In the drive that bends a robot's wrist, a wheel takes power from a pinion of 19 teeth, module 0.8 and 20° pressure angle, at 36.4 mm centres. It passes the power to its own shaft, through a ground 12.02 mm seat with a 3 × 6 mm key. On that shaft it has 7.5 mm of length, from the face of the shaft's own pinion to the gear room's floor; the driving pinion covers that length up to 0.5 mm from the floor. Another gear's hub passes 30.5 mm from the shaft's axis. The wheel carries 10 N·m at peak, in both directions, and turns at about 300 rpm in grease. Housing centres may close by 0.1 mm. 1,500 are made a year.

Centres and pinion settle the tooth count: 2 × 36.4/0.8 − 19 = 72. The tip circle is then 59.2 mm, which passes the neighbouring hub by 0.9 mm.

Like its small, hard-worked pinion, the wheel is 16MnCr5, turned, broached, hobbed and case-hardened. Only the bore is ground. The flanks stay as hobbed, so the teeth are cut thin enough for 0.08 mm of backlash in the mesh; that lets the centres close by about 0.11 mm before the teeth bind.

The face is 7 mm wide. Set against the shaft's pinion, the wheel clears the floor by 0.5 mm. At peak the teeth push with 10/0.0288 = 350 N, or 350/(7 × 0.8 × 0.43) = 145 MPa at the wheel's roots, which is modest for this steel.

It is a plain disc: at 7 mm there is little to gain from a thinner web, and a solid one distorts less in hardening. The 12 mm bore is pressed on with 0.02 mm, and the key backs up the press fit.

The part in FreeCAD (millimetres):

```python
"""J5 second wheel.

Its shaft runs along z: the gear room's floor is at z = 46, and the face of the shaft's own pinion at z = 53.5.
"""

import math

import FreeCAD as App
import Part
from FreeCAD import Vector

ORIGIN, Z_AXIS = Vector(0, 0, 0), Vector(0, 0, 1)

# J5 second wheel
module, teeth, start, end = 0.8, 72, 46.5, 53.5
bore_d = 12
edge = 0.3  # the chamfer

# DIN 6885: width of the key and depth in the hub
key_side, key_hub = 3, 1.4

BACKLASH = 0.1


def tip_d():
    return module * (teeth + 2)


def turned():
    """The blank, each free corner chamfered."""
    r, bore = tip_d() / 2, bore_d / 2
    outside = [(r - edge, start), (r, start + edge), (r, end - edge), (r - edge, end)]
    inside = [(bore + edge, start), (bore, start + edge), (bore, end - edge), (bore + edge, end)]
    points = [Vector(x, 0, z) for x, z in outside + inside[::-1]]
    profile = Part.Face(Part.makePolygon(points + points[:1]))
    # Half a tooth round, the seam lies in a tooth gap and in the keyway
    profile = profile.rotated(ORIGIN, Z_AXIS, 180 / teeth)
    return profile.revolve(ORIGIN, Z_AXIS, 360)


def backlash():
    """What comes off a gear's teeth: half of its mesh's play."""
    return BACKLASH * module / 2


def hob(blank):
    """Cuts involute teeth of 20 degrees, with a tooth on +x."""
    m, z, pressure = module, teeth, math.radians(20)
    pitch, base, root, tip = m * z / 2, m * z / 2 * math.cos(pressure), m * (z / 2 - 1.25), m * (z / 2 + 1.1)

    def flank(r, side):
        roll = math.acos(min(base / r, 1))
        tooth = (math.pi * m / 2 - backlash()) / (2 * pitch) + math.tan(pressure) - pressure - math.tan(roll) + roll
        angle = side * (math.pi / z - tooth)
        return Vector(r * math.cos(angle), r * math.sin(angle), start)

    gap = Part.Wire([
        Part.Arc(flank(root, 1), flank(pitch, 1), flank(tip, 1)).toShape(),
        Part.Arc(flank(tip, 1), Vector(tip + m / 4, 0, start), flank(tip, -1)).toShape(),
        Part.Arc(flank(tip, -1), flank(pitch, -1), flank(root, -1)).toShape(),
        Part.LineSegment(flank(root, -1), flank(root, 1)).toShape(),
    ])
    tool = Part.Face(gap).extrude(Vector(0, 0, end - start))
    return blank.cut([tool.rotated(ORIGIN, Z_AXIS, (k + 0.5) * 360 / z) for k in range(z)])


def keyway(piece):
    return piece.cut(Part.makeBox(bore_d / 2 + key_hub, key_side, end - start, Vector(0, -key_side / 2, start)))


piece = turned()
piece = hob(piece)
piece = keyway(piece)

result = piece
Part.show(result)
```
